- Job: encloses the moving lenses under a microscope's head and keeps the objective's rail square to it.
- Above: the head, 86 mm square with corners of 7 mm radius, with a bore of 78 mm, 5 mm deep.
- Below: the rail, 86 mm wide, round in front and square at the rear with corners of 2 mm radius, with a spigot of 73.95 mm, 3 mm high.
- Three rods between head and rail clamp the part; its two end faces stand 82 mm apart. The rods are 116 mm long and bottom in pockets at both ends: 34 mm above the head's lower face, and level with the rail's face under this part.
- Inside: lens carriers of 72 mm move up and down; a lens plate of 73 mm is fixed to the rods.
- Light guide end, 12 mm, enters at the rear, 16 mm above the lower face.
- Iris shaft, 4 mm, enters at the right, 26 mm above it.
- Load: 35 N sideways at the lens. Draped and wiped.
- 60 a year.

Squareness is what this piece sells, so it is turned: both clamping faces, the bore and the spigot are true to one axis. Stock 6061 tube saves boring out a solid.

The bore is 74 mm. It takes the rail's spigot directly and leaves the 72 mm carriers 1 mm all round, and the fixed plate 0.5 mm. Outside I match the head's 86 mm, so the faces run flush at the middle of each side. The head's corners still overhang the round barrel by 15 mm, and the rail's rear corners by 17 mm; a drape hangs over these ledges, so I ask the designers of head and rail for a 0.5 mm chamfer on their edges, as the barrel's rims have. Between bore and outside stands a 6 mm wall, enough length to guide the iris shaft in a 4.1 mm hole and to glue the light guide's end in a 12 mm one. Strength is no question at 35 N.

At the top a 4 mm spigot of 77.95 mm enters the head's bore, which is 5 mm deep, so the shoulder seats and not the spigot's end. The two side holes are drilled in a jig.

With rods of 116 mm the clamping is not sure. Head and barrel fill 34 + 82 = 116 mm, which is just the rods' length, so a rod 0.1 mm too long holds the rail off the barrel, which then sits loose and squares nothing. The barrel keeps its 82 mm, and I ask the rods' designer to shorten them to 115.5 mm. With ±0.1 mm on each of the four lengths (rods, barrel and the pockets in head and rail), at least 0.1 mm then stays free at the rods' ends, and their screws pull the rail onto the barrel.

CAD program (build123d, mm):

```python
"""Barrel. z = 0 lies 76 mm above its lower face; x points to the right and y to the rear."""

import math
from build123d import *

PLAY = 0.05  # comes off the shaft of a running or slip fit
HEAD_W = 86
HEAD_FOOT = 6
BARREL_FOOT = -76
IRIS_Z = -50


def sin(a):
    return math.sin(math.radians(a))


def tan(a):
    return math.tan(math.radians(a))


SIDE = Plane.YZ.location


def radial(angle, r, z):
    """A place at radius r whose z points outward."""
    return Rot(0, 0, angle) * Pos(r, 0, z) * SIDE


def outline(points, radii=0):
    """A face through points in xy, each corner rounded by its radius."""
    radii = radii if isinstance(radii, (list, tuple)) else [radii] * len(points)
    points, edges, ends = [Vector(p) for p in points], [], []
    for before, corner, after, r in zip(points[-1:] + points, points, points[1:] + points[:1], radii):
        a, b = (before - corner).normalized(), (after - corner).normalized()
        half = a.get_angle(b) / 2
        ends.append((corner + a * r / tan(half), corner + b * r / tan(half)) if r else (corner, corner))
        edges.append([Edge.make_three_point_arc(ends[-1][0], corner + (a + b).normalized() * (r / sin(half) - r), ends[-1][1])] if r else [])
    for k, (_, start) in enumerate(ends):
        if (end := ends[(k + 1) % len(ends)][0]) != start:
            edges[k].append(Edge.make_line(start, end))
    face = Face(Wire([e for group in edges for e in group]))
    return face if face.normal_at().Z > 0 else -face


def half_section(start, outside, inside=(), edge=0.5):
    """Half the section of a turned piece. From z = start, outside and inside are steps of (diameter, z at which it ends); outer corners are chamfered."""
    def steps(rows):
        return [p for (d, end), begin in zip(rows, [start] + [z for _, z in rows]) for p in (Vector(d / 2, begin), Vector(d / 2, end))]
    corners, points = steps(outside) + steps(inside or [(0, outside[-1][1])])[::-1], []
    for before, corner, after in zip(corners[-1:] + corners, corners, corners[1:] + corners[:1]):
        a, b = before - corner, after - corner
        size = min(edge, 0.3 * a.length, 0.3 * b.length)
        points += [corner + a.normalized() * size, corner + b.normalized() * size] if corner.X and b.cross(a).Z > 0 and size else [corner]
    return Plane.XZ * outline(points)


def turn(start, outside, inside=(), edge=0.5):
    revolve(half_section(start, outside, inside, edge), Axis.Z)


def hollow(places, *profile):
    """Cuts a round hole whose wall runs through (diameter, depth) points."""
    points = [(0, 0), *((d / 2, -depth) for d, depth in profile), (0, -profile[-1][1])]
    tool = Solid.revolve(Plane.XZ * outline(points), 360, Axis.Z)
    add([p * tool for p in places], mode=Mode.SUBTRACT)


def drill(places, d, depth):
    hollow(places, (d, 0), (d, depth))


IRIS = radial(0, HEAD_W / 2, IRIS_Z)

with BuildPart() as p:
    turn(BARREL_FOOT, [(HEAD_W, HEAD_FOOT), (78 - PLAY, HEAD_FOOT + 4)], [(74, HEAD_FOOT + 4)])
    drill([radial(90, HEAD_W / 2, BARREL_FOOT + 16)], 12, 8)
    drill([IRIS], 4.1, 8)

result = p.part
```
